Three fingers pull this bar to close a toy reacher's claw; the part is its lower half. Datum: middle of the bar's rear face, x forward, z = 0 the joint plane.

Requirements:
- It slides 9.5 mm towards −x, plus 3 mm spare, in a window 65 mm wide.
- Each side of the window has a hollow rail. The inner wall, |y| = 32.5 to 34.1, has a slot 4.5 mm high about z = 0, whose front end at x = 20.5 stops the bar; beyond |y| = 33.3 that end is bevelled forwards at 45°, to clear a radius on the tongue. The outer wall is at y = 41.4 and −40.9. Within 2.25 mm of z = 0 the rails are clear from x = −15.9 to 35.3.
- A 2.2 mm rod with a head 4.4 mm wide and 1.3 mm thick pulls forwards. The head's rear face is at (7, 8.8), and the rod slants 0.7° towards −y on its way forwards.
- The upper half has sockets 4.7 mm wide, 1.8 mm deep, at (6.8, ±20.5), for 2.2 mm tapping screws.
- Fingers about 20 mm apart; 150 N in all.
- It must not wedge when one finger pulls alone.
- 200,000 a year, indoor use.

Wedging decides the ends of this bar. A finger in the far scallop pulls 29 mm from the rod. At a friction coefficient of 0.3, the 18 mm tongue alone would lose 2 × 0.3 × 29 / 18 = 97% of the pull. Inside each rail the tongue therefore widens to a runner 38 mm long, and the loss falls to 46%. Tongue and runner are 2 mm thick in this half, with a 2 mm radius at the root of the long arm.

The rod's head lies in a pocket and bears on a cross wall 1.6 mm thick. With the other half closed, the bearing ring is 10.3 mm², so 150 N gives 15 MPa. Two unbroken ribs carry that wall on to the bar's rear, and the rod leaves through a crest, between two fingers.

It is ABS, injection moulded with a straight draw. The hollow leaves a 1.2 mm wall behind the three scallops. Two bosses stand 1.8 mm over the joint, so they locate the upper half and take its screws.

The model, in build123d:

```python
"""Finger bar bottom, drawn above the joint plane (the seam, z = 0) and at the end mirrored below it."""

from functools import cache
from math import atan2, degrees, radians, tan
from build123d import *

WALL = 1.2
RIB = 1.0  # at its free edge, the thinnest that fills safely
DRAFT = 1.0
PIN_DRAFT = 0.5  # ribs, pins and bores
PLAY = 0.25  # between faces that slide
SEAT_PLAY = 0.15  # round pieces that only lie in a seat
LEAD_IN = 0.3
SMALLEST_R, ROOF_R = 0.6, 0.35  # inside corners, upright and under a roof
PIVOT_X = 439
PILOT_D = 1.8
PILOT_BOSS_D = 4.4
SPIGOT_H = 1.8  # each pilot boss stands this far over the seam, in a socket of the upper half
HANDLE_WALL = 1.6  # the thickness of the rails' walls
HANDLE_LEFT = 39
HANDLE_RIGHT = -46.5
WINDOW_Y = -4
WINDOW_HALF = 32.5
BAR_X, BAR_H, BAR_EDGE, BAR_HALF = 35.3, 6.6, 1.2, WINDOW_HALF - 0.6
BAR_HEEL, BAR_HORN = (0, -BAR_HALF, 2), [(22.5, -BAR_HALF, 1.5), (22.5, -29.2, 1.5)]
BAR_SCALLOP, BAR_MIDDLE = [(10.5, -23, 7.5), (20, -9.8, 6)], (11.5, 0, 9)  # a trough and a crest, and the middle trough
BAR_HOLLOW_HORN = (27.8, -BAR_HALF, 1.9)  # where the horn's two sides would meet
BAR_SCREWS = [(6.8, side * 20.5) for side in (1, -1)]
TONGUE_FROM, TONGUE_TO, TONGUE_H = 2.5, 20.5, 2
TONGUE_NECK, TONGUE_R = WINDOW_HALF + 2.4, 2  # where a tongue turns into its runner, and the radius at the root of the long arm
TONGUE_FILLET = 0.45  # on the edges of tongue and runner, and where the tongue leaves the bar
RUNNER_FROM, RUNNER_TO, RUNNER_TIP = -3, 35, 3  # each tongue widens to a runner too long to wedge between the rails
RUNNER_EDGES = [side - HANDLE_WALL - PLAY for side in (HANDLE_LEFT - WINDOW_Y, WINDOW_Y - HANDLE_RIGHT)]  # left and right
ANCHOR_WALL, ANCHOR_GAP = 1.6, 2.8  # the wall that the rod's head bears on, and the room between its two ribs
ANCHOR_FLARE = 3.6  # over this length the ribs spread, to pass the head on their way to the rear wall
ROD_D, ROD_Y = 2.2, 4.8
ROD_FROM, ROD_TO = BAR_X + 7, PIVOT_X - 21.2
ROD_HEAD_D, ROD_HEAD_H = 4.4, 1.3  # upset at both ends
ROD_SEAT_D, ROD_HOLE_D = ROD_D + 2 * SEAT_PLAY, 3.2  # in the bar, and in the handle's wall that the rod passes
ROD_SLANT = degrees(atan2(-ROD_Y, ROD_TO - ROD_FROM))


def lean(height, angle=DRAFT):
    return height * tan(radians(angle))


def rounded(corners, inset=0):
    """An outline from its corners (x, y, radius), which run anticlockwise, or the line that lies inset within it."""
    points, radii = [], []
    for before, (x, y, radius), after in zip(corners[-1:] + corners[:-1], corners, corners[1:] + corners[:1]):
        come, go = Vector(x - before[0], y - before[1]).normalized(), Vector(after[0] - x, after[1] - y).normalized()
        points.append(Vector(x, y) + Vector(0, 0, 1).cross(come + go) * (inset / (1 + come.dot(go))))
        radii.append(radius and max(radius - inset * (1 if come.cross(go).Z > 0 else -1), SMALLEST_R))
    with BuildSketch() as outline:
        Polygon(*points, align=None)
        for point, radius in zip(points, radii):
            if radius:
                fillet(outline.vertices().sort_by_distance(point)[0], radius)
    return outline.sketch


def rectangle(x0, x1, y0, y1, radius=0):
    return rounded([(x, y, radius) for x, y in ((x0, y0), (x1, y0), (x1, y1), (x0, y1))])


def prism(sketch, z0, z1, angle=DRAFT):
    """The outline at z0, drafted in towards z1; a negative angle flares it."""
    with BuildPart() as solid:
        extrude(sketch.moved(Pos(Z=z0)), amount=z1 - z0, dir=(0, 0, 1))
        draft(solid.faces().filter_by(Axis.Z, reverse=True), Plane.XY.offset(z0), angle)
    return solid.part


def turned(*steps):
    """A round feature about z, from its (diameter, z) upwards."""
    with BuildPart() as solid:
        with BuildSketch(Plane.XZ):
            Polygon((0, steps[0][1]), *[(d / 2, z) for d, z in steps], (0, steps[-1][1]), align=None)
        revolve(axis=Axis.Z)
    return solid.part


def rod_notch(x0, x1, y, d=ROD_HOLE_D):
    with BuildPart() as notch:
        with BuildSketch(Plane.YZ.offset(x0)):
            with Locations((y, 0)):
                Circle(d / 2)
        extrude(amount=x1 - x0)
    return notch.part


def add_pilot_bosses(places, inside, room, top, spigot=SPIGOT_H):
    """Bosses that stand over the seam, each cored as far as the roof for its screw."""
    boss = turned((PILOT_BOSS_D - 2 * LEAD_IN, -spigot), (PILOT_BOSS_D, LEAD_IN - spigot), (PILOT_BOSS_D + 2 * lean(top + spigot, PIN_DRAFT), top))
    pilot = turned((PILOT_D + 2 * LEAD_IN, -spigot), (PILOT_D, LEAD_IN - spigot), (PILOT_D - 2 * lean(top + spigot, PIN_DRAFT), top))
    for x, y in places:
        add(boss.moved(Pos(x, y)) & inside)
        add(pilot.moved(Pos(x, y)) & room, mode=Mode.SUBTRACT)


def over_seam(solid, depth=SPIGOT_H + 1):
    """A shell's room, carried on past the seam so that the bosses may stand over it."""
    with BuildPart() as whole:
        add(solid)
        extrude(whole.faces().sort_by(Axis.Z)[0], amount=depth)
    return whole.part


def bar_outline(inset):
    side = [BAR_HEEL, *([BAR_HOLLOW_HORN] if inset else BAR_HORN), *BAR_SCALLOP]
    return rounded([*side, BAR_MIDDLE, *[(x, -y, r) for x, y, r in side[::-1]]], inset)


@cache
def bar_body(inset=0):
    """The finger bar with its three scallops, or what lies this far inside its skin."""
    with BuildPart() as body:
        add(prism(bar_outline(inset), 0, BAR_H - inset))
        fillet(body.faces().sort_by(Axis.Z)[-1].edges(), ROOF_R if inset else BAR_EDGE)
    return body.part


def rod_in_bar():
    return Pos(ROD_FROM - BAR_X, ROD_Y - WINDOW_Y) * Rot(Z=ROD_SLANT)


def bar_opening():
    """The rod's way from its rear head out through a crest."""
    return rod_notch(ROD_HEAD_H / 2, BAR_SCALLOP[1][0] + BAR_X - ROD_FROM, 0, ROD_SEAT_D).moved(rod_in_bar())


def rod_anchor():
    """Two unbroken ribs from the crest to the rear wall, with a cross wall before the rod's head and one behind it."""
    reach, half, pocket = BAR_SCALLOP[1][0], ANCHOR_GAP / 2, ROD_HEAD_D / 2 + SMALLEST_R
    side = [(-reach, -pocket - WALL, 0), (ROD_HEAD_H, -pocket - WALL, SMALLEST_R), (ROD_HEAD_H + ANCHOR_FLARE, -half - WALL, SMALLEST_R),
            (reach, -half - WALL, 0)]
    with BuildPart() as anchor:
        with BuildSketch(mode=Mode.PRIVATE) as plan:
            add(rounded([*side, *[(x, -y, r) for x, y, r in side[::-1]]]))
            add(rectangle(ROD_HEAD_H + ANCHOR_WALL, reach + 1, -half, half, SMALLEST_R), mode=Mode.SUBTRACT)
            add(rectangle(-PLAY, ROD_HEAD_H, -pocket, pocket, SMALLEST_R), mode=Mode.SUBTRACT)
            add(rectangle(-reach - 1, -PLAY - RIB, -pocket, pocket, SMALLEST_R), mode=Mode.SUBTRACT)
        add(prism(plan.sketch, 0, BAR_H, -PIN_DRAFT))
    return anchor.part.moved(rod_in_bar())


def runner(edge):
    """A tongue through a rail's slot, and the runner that slides along that rail's outer wall."""
    root = BAR_HALF - WALL / 2
    front, rear = ([(tongue, root, 0), (tongue, TONGUE_NECK, radius), (tip, edge - RUNNER_TIP, SMALLEST_R), (tip, edge, SMALLEST_R)]
                   for tongue, radius, tip in ((TONGUE_TO, TONGUE_R, RUNNER_TO), (TONGUE_FROM, SMALLEST_R, RUNNER_FROM)))
    with BuildPart() as plate:
        add(prism(rounded(front + rear[::-1]), 0, TONGUE_H))
        fillet([rim for rim in plate.faces().sort_by(Axis.Z)[-1].edges() if rim.center().Y > BAR_HALF], TONGUE_FILLET)
    return plate.part


@cache
def bar_shell():
    with BuildPart() as shell:
        add(bar_body())
        # The hollow leaves the rod's anchor standing, with rounded roots
        with BuildPart(mode=Mode.SUBTRACT):
            add(prism(bar_outline(WALL), 0, BAR_H - WALL))
            add(rod_anchor(), mode=Mode.SUBTRACT)
            fillet(edges().group_by(Axis.Z)[-1], ROOF_R)
        add([runner(RUNNER_EDGES[0]), runner(RUNNER_EDGES[1]).mirror(Plane.XZ)])
        # The tongues' roots are rounded into the bar's ends
        fillet([edge for edge in shell.edges(Select.NEW) if edge.center().Z > TONGUE_H / 4], TONGUE_FILLET)
        add(bar_opening(), mode=Mode.SUBTRACT)
    return shell.part


with BuildPart() as piece:
    add(bar_shell())
    add_pilot_bosses(BAR_SCREWS, over_seam(bar_body(WALL / 2)), over_seam(bar_body(WALL)), BAR_H)
    mirror(about=Plane.XY, mode=Mode.REPLACE)

result = piece.part
```
